- Holds the stop button of a cargo drone under an opening in its roof. The button is the master switch, for use with the rotors at rest; in an emergency a hand-held radio stop does the work from outside them.
- Stands on two posts, 64 mm apart, 10 mm across flats, with M6 threads in their tops. The button sits midway.
- Button: standard 22 mm type, with a 29.5 mm collar above and a 29 mm nut below. The contact block under it measures 38 × 20 mm.
- Take 200 N for a hard slap with the palm.
- Some rain comes in through the opening.
- 20 a year.

A slap of 200 N midway between posts 64 mm apart bends the plate with 200 × 64 / 4 = 3,200 N mm. The weakest section is across the button's hole, where 36 − 22.5 = 13.5 mm of width is left. At 3 mm thickness that gives about 158 MPa, and less in practice because the collar bridges the hole. 6061-T6 carries it.

The piece is flat, so it is laser-cut, tumbled and anodised black. It measures 80 × 36 mm with 8 mm corners. The 22.5 mm hole takes the button, and two 6.6 mm holes take the M6 screws. Between the collar and each screw head about 12 mm stays free for a key.

The part in CadQuery (millimetres):

```python
"""Stop plate."""

import cadquery as cq

CLEAR = {3: 3.4, 4: 4.5, 5: 5.5, 6: 6.6, 8: 9}  # clearance holes
STOP_HOLE = 22.5
STOP_PLATE_T = 3
STOP_POST_Y = 32


def both(points):
    """The points, and the same again half a turn round the centre."""
    return [*points, *[(-x, -y) for x, y in points]]


plate = (
    cq.Workplane("XY")
    .rect(36, 2 * STOP_POST_Y + 16)
    .extrude(STOP_PLATE_T)
    .edges("|Z")
    .fillet(8)
    .faces(">Z")
    .workplane(origin=(0, 0, 0))
    .hole(STOP_HOLE)  # IEC 60947-5-1, 22 mm
    .faces(">Z")
    .workplane(origin=(0, 0, 0))
    .pushPoints(both([(0, STOP_POST_Y)]))
    .hole(CLEAR[6])
)

result = plate
```
